This is the bearing bush for a tilting pot's stainless journal, 35.92 mm in diameter. Take the journal's axis and the frame's plane as datum. From below, a 6 mm cradle plate centred on that plane supports the bush on an arc of 21 mm radius. A key in the cradle, 3.5 mm wide, stands 2 mm above the arc at the lowest point. Over the top lies a U-clamp of 8 mm round rod, bent to 21 mm inside radius, which presses down with 1,140 N; the pot adds 500 N. The shaft's shoulders on the locating side are 11 mm apart. The clamp must be able to grip the journal through the bush for a steady drag, at a friction of about 0.2. It turns slowly by hand, wet, hot and without grease, since food is near. 400 a year.

Stainless would gall on the stainless journal, so the liner is phosphor bronze, which can run dry. It is turned, slit on the mill and tumbled.

A closed ring would keep the clamp's force off the journal. The 5 mm slit lets it close: taking up the 0.08 mm of play in the 36 mm bore needs only 0.25 mm at the slit. The slit faces down and takes the cradle's key, with 0.75 mm free on each side, so the liner can close but not turn with the shaft.

Outside, a groove 42 mm in diameter and 6.4 mm wide fits the 6 mm cradle. The 44 mm flanges on either side keep the liner from walking off. The clamp's round rod sinks 1 mm into the same groove, where it is 5.3 mm wide.

At 10 mm the liner leaves 1 mm of end float between the shoulders. Less the slit, the pressure is 1,640 N ÷ (31 × 10 mm) = 5.3 MPa, which is light for bronze.

The model, in CadQuery:

```python
"""Bearing liner. It runs dry, and is slit so that the U-clamp closes it on the journal for a steady drag. That is no tilt lock: the hand holds a batch while it pours.
Z runs along the journal's axis from one end face, so the frame's plane is at Z = 5. The slit, toward +X here, faces down in the cradle."""

import cadquery as cq

LINER_BORE, LINER_D, LINER_FLANGE_D, LINER_W, LINER_GROOVE_W, SLIT_W = 36, 42, 44, 10, 6.4, 5


def ring(outside, bore, length):
    return cq.Workplane("XY").circle(outside / 2).extrude(length).faces(">Z").workplane().hole(bore)


liner = ring(LINER_FLANGE_D, LINER_BORE, LINER_W)
groove = ring(2 * LINER_D, LINER_D, LINER_GROOVE_W)  # for cradle and clamp
liner = liner.cut(groove.translate((0, 0, (LINER_W - LINER_GROOVE_W) / 2)))
slit = cq.Workplane("XY").box(LINER_D, SLIT_W, LINER_W, centered=(False, True, False))

result = liner.cut(slit)
```
